We need a cross tie for a short belt conveyor: it sets the distance between the two side channels and keeps them parallel.

The channels are 3 mm steel, with their inner faces 342 mm apart. Each has a 9 mm hole for the tie, 117 mm from the conveyor's middle and level with the roller axes. Take that hole's centre as datum. Rollers of 50 mm diameter turn at 39 mm on either side of it, and the belt passes 25 above and 25 below. Once the channels are up, you can reach only their outer faces.

Cartons push the channels apart or together with 100 N at most. The rollers' axles need the spacing to be right, so length matters more than strength. Dry indoor air. Volume is 240 a year.

Length is the function here, so the tie is a bar faced at both ends to 342 mm, and the channels are pulled against those faces.

Since only the outside can be reached, each end has an M8 thread, 16 mm deep, for a screw through the channel. The load is trivial: 100 N on an M8's 36 mm² is about 3 MPa.

Diameter follows from the joint. At 16 mm there are 4 mm of wall round the thread and a 3 mm wide ring bearing on the channel outside its 9 mm hole. The rollers leave a gap of 28 mm, so 6 mm stay free on each side.

Bright bar needs no turning along its length. 11SMnPb30 machines and taps easily, and nothing is welded to it. The ends are chamfered by 0.5 mm, and zinc plating is enough indoors.

CAD program (FreeCAD, mm):

```python
"""Conveyor tie, along z. The origin is the middle of its length, 171 from the hole in either channel."""

import math
import FreeCAD as App
import Part
from FreeCAD import Vector

Z = Vector(0, 0, 1)
SIDES = (-1, 1)
PITCH = {3: 0.5, 4: 0.7, 5: 0.8, 6: 1, 8: 1.25, 10: 1.5, 12: 1.75, 20: 2.5}
WEB_X = 171
TIE_D = 16


def blind_holes(shape, d, points, axis, depth):
    """Tapped holes of full size to depth; the drill runs on for three pitches under a thread. They end in the drill's point."""
    core, beyond = d - PITCH[d], 3 * PITCH[d]
    for p in points:
        shape = shape.cut(Part.makeCylinder(d / 2, depth, p, axis))
        shape = shape.cut(Part.makeCylinder(core / 2, depth + beyond, p, axis))
        tip = Part.makeCone(core / 2, 0, core / 2 / math.tan(math.radians(70)), p + axis * (depth + beyond), axis)
        shape = shape.cut(tip)
    return shape


def shaft(d, start, end, lead=0.5):
    """A round bar along z, with a lead-in at both ends."""
    bar = Part.makeCylinder(d / 2, end - start, Vector(0, 0, start))
    return bar.makeChamfer(lead, [e for e in bar.Edges if isinstance(e.Curve, Part.Circle)])


tie = shaft(TIE_D, -WEB_X, WEB_X)
for s in SIDES:
    tie = blind_holes(tie, 8, [Vector(0, 0, s * WEB_X)], Z * -s, 16)

result = tie
Part.show(result)
```
